A robot's vertical axis has a hollow gear unit, so that cables can pass through it. This gear turns the unit's input shaft.

Take the shaft's upper end face as zero. The shaft is Ø110 outside, ground, with a Ø76 bore and six M6 threads, 15 deep, on Ø93. A cable tube of Ø70 runs up through the middle. The driving pinion has 25 teeth, module 2.5, 20°; its axis is 130 mm away and its teeth reach from −6 to +24 mm. The gear room has a radius of 105 mm and its roof is at +35 mm, screw heads included. Two bosses, Ø30 and 92 mm from the axis, hang from the roof down to +26 mm.

The pinion brings 68 N m at most, both ways, and the gear runs at up to 950 rpm in grease. Yearly need: 300.

With 130 mm between centres and a 25-tooth pinion, the gear gets 79 teeth and a tip diameter of 202.5 mm, 3.75 mm clear of the room's wall. I make it 26 mm wide, inside the pinion's 30, so the full width always meshes. It is turned from 16MnCr5, hobbed and case-hardened to match the pinion; its flanks are ground afterwards, because hardening warps them.

A ground recess, Ø110 and 4 mm deep, fits over the shaft's end and centres the teeth. The bore matches the shaft's Ø76 and leaves 3 mm round the tube.

The torque here is 68 × 79 / 25 = 215 N m, or 4.6 kN at the screw circle. Six M6 screws of class 12.9, at about 14 kN each and a friction of 0.12, hold 10 kN, so no key is needed. Their heads stand on the top face and end 7 mm below the roof. The face itself passes 4 mm under the two bosses; the heads run further in and don't meet them.

The model, in CadQuery:

```python
"""J1 centre gear. z = 0 is its lower face, 4 mm below the shaft's upper end, and z points up."""

import math
import cadquery as cq

LEAD = 0.8  # lead-in chamfer of seats
CLEAR = 6.6


def polar(radius, *angles):
    return [(radius * math.cos(math.radians(a)), radius * math.sin(math.radians(a))) for a in angles]


def ring(radius, count, phase=0):
    return polar(radius, *(phase + 360 * k / count for k in range(count)))


sun = 110  # outside diameter of the input shaft
hollow = 76  # bore of a hollow input

PRESSURE_ANGLE, BACKLASH, WHEEL_PILOT = 20, 0.1, 4
module, teeth, width = 2.5, 79, 26
spots = ring(46.5, 6)
tip = module * (teeth / 2 + 1)


def gear_outline():
    """Involute teeth, one centred on +x."""
    pitch, angle = module * teeth / 2, math.radians(PRESSURE_ANGLE)
    base, root = pitch * math.cos(angle), pitch - 1.25 * module

    def half(r):
        roll = math.acos(min(base / r, 1))
        return math.degrees((math.pi * module / 2 - BACKLASH) / (2 * pitch) + math.tan(angle) - angle - math.tan(roll) + roll)

    step = 360 / teeth
    middle = (root + tip) / 2
    wire = cq.Workplane("XY").moveTo(*polar(root, -half(root))[0])
    for turn in (k * step for k in range(teeth)):
        wire = (
            wire.threePointArc(polar(middle, turn - half(middle))[0], polar(tip, turn - half(tip))[0])
            .threePointArc(polar(tip, turn)[0], polar(tip, turn + half(tip))[0])
            .threePointArc(polar(middle, turn + half(middle))[0], polar(root, turn + half(root))[0])
            .threePointArc(*polar(root, turn + step / 2, turn + step - half(root)))
        )
    return wire.close()


bore, seat = hollow / 2, sun / 2
wheel_profile = [
    (bore, WHEEL_PILOT),
    (seat, WHEEL_PILOT),
    (seat, LEAD),
    (seat + LEAD, 0),
    (tip - 0.5, 0),
    (tip, 0.5),
    (tip, width - 0.5),
    (tip - 0.5, width),
    (bore + LEAD, width),
    (bore, width - LEAD),
]

result = (
    cq.Workplane("XZ")
    .polyline(wheel_profile)
    .close()
    .revolve(360, (0, 0, 0), (0, 1, 0))
    .intersect(gear_outline().extrude(width))
    .faces(">Z")
    .workplane(origin=(0, 0, width))
    .pushPoints(spots)
    .hole(CLEAR)
)
```
